The idler wheel at the rear of each track is moved to tension it. We need the sliding member that guides its fork in the end of the track frame's tube. Zero is the tube's mouth, at the centre of its opening.

The opening is 68 wide and 48 high, clear for a metre inside, with corner radii up to 9. A weld bead may run along the middle of one upright side, up to 3 high and 12 wide. The fork's end plate is fixed to the member's rear end, 78 behind the mouth in the working position. From there it moves 70 forward and 30 back. A 12 mm pin crosses the tube level, 28 inside, loose in holes of 13.5, and must end the travel both ways.

At the rear limit the wheel's axle is 287 behind the mouth and may be pushed up with 17 kN. Mud gets in. 120 a year, two per machine.

With the fork fully back, the member is a cantilever: 17 kN × 287 mm = 4.9 kN m at the tube's mouth. A solid S690QL bar 66 wide and 46 high has about 20 cm³ after its cuts, so as a whole it sees some 245 MPa against a yield of 690. It runs with 1 mm clear all round, so some mud can pass.

The length of 300 leaves 192 mm in the tube at the rear limit. The inner end then bears about 25 kN.

The bar is sawn from 50 mm plate, then milled. Chamfers of 9 clear the tube's corners. A groove 16 wide and 3.5 deep along both narrow sides clears the weld bead, so either way round fits. Both hold even with the bar pressed against a wall. There, chamfers of 6 would meet corners of R9 about 0.2 mm too soon, and grooves 2.5 deep a 3 mm bead 0.5 too soon, and the bar would bear on those.

A level slot 112 long and 13 high goes through for the pin. Less the pin's 12 mm, that is the 100 mm of travel, to which the pin's play in its holes adds 0.75 at each end. That play also lets the bar bear on the tube and not on the pin. At mid-height it takes little from the section, but the halves above and below it also bend on their own. With the full 17 kN at the rear limit, the tube's mouth presses on the upper half with 17 + 25 = 42 kN, right over the slot. That half carries some 140 MPa of thrust, and bends with 0.7 kN m on its own 2.5 cm³, which adds 280. At 420 MPa S355 would yield there, at 335, so the steel is S690QL, with a yield of 690 at this thickness. For its weld to the fork's end plate it is preheated, and the filler is a low-hydrogen one. That case still needs a load test.

CAD program (build123d, mm):

```python
"""Slide. x runs forward and z up; the origin is the bar's middle, 72 inside the tube's mouth in the working position.

BEAM_X, YOKE_X and STOP_X are places along the machine, where the tube's mouth is at -373.
"""

from build123d import *

BEAM_X = (-373, 1110)
TAKE_UP, SLACK_OFF = 30, 70  # the idler's travel to the rear and to the front
YOKE_X = BEAM_X[0] - SLACK_OFF - 8
SLIDE_BAR, SLIDE_L = (66, 46, 9), 300  # width, height, chamfer; when centred, 1 clear of the beam's walls; pressed against them, it still clears inside corners of R9
SLIDE_GROOVE = (16, 3.5)  # along both narrow sides, for the tube's weld bead
STOP_X = -345
STOP_D = 12
CUT = Mode.SUBTRACT


def middle(limits):
    return (limits[0] + limits[1]) / 2


def extent(limits):
    return limits[1] - limits[0]


SLOT_XS = [STOP_X - YOKE_X - SLIDE_L / 2 + end for end in (-SLACK_OFF, TAKE_UP)]

# Solid bar of S690QL that runs in the track beam; the stop bolt in its slot ends the travel
w, h, corner = SLIDE_BAR
with BuildPart() as slide:
    Box(SLIDE_L, w, h)
    chamfer(slide.edges().filter_by(Axis.X), corner)
    with GridLocations(0, w, 1, 2):
        Box(SLIDE_L, 2 * SLIDE_GROOVE[1], SLIDE_GROOVE[0], mode=CUT)
    with BuildSketch(Plane.XZ):
        with Locations((middle(SLOT_XS), 0)):
            SlotOverall(extent(SLOT_XS) + STOP_D, STOP_D + 1)
    extrude(amount=w, both=True, mode=CUT)

result = slide.part
```
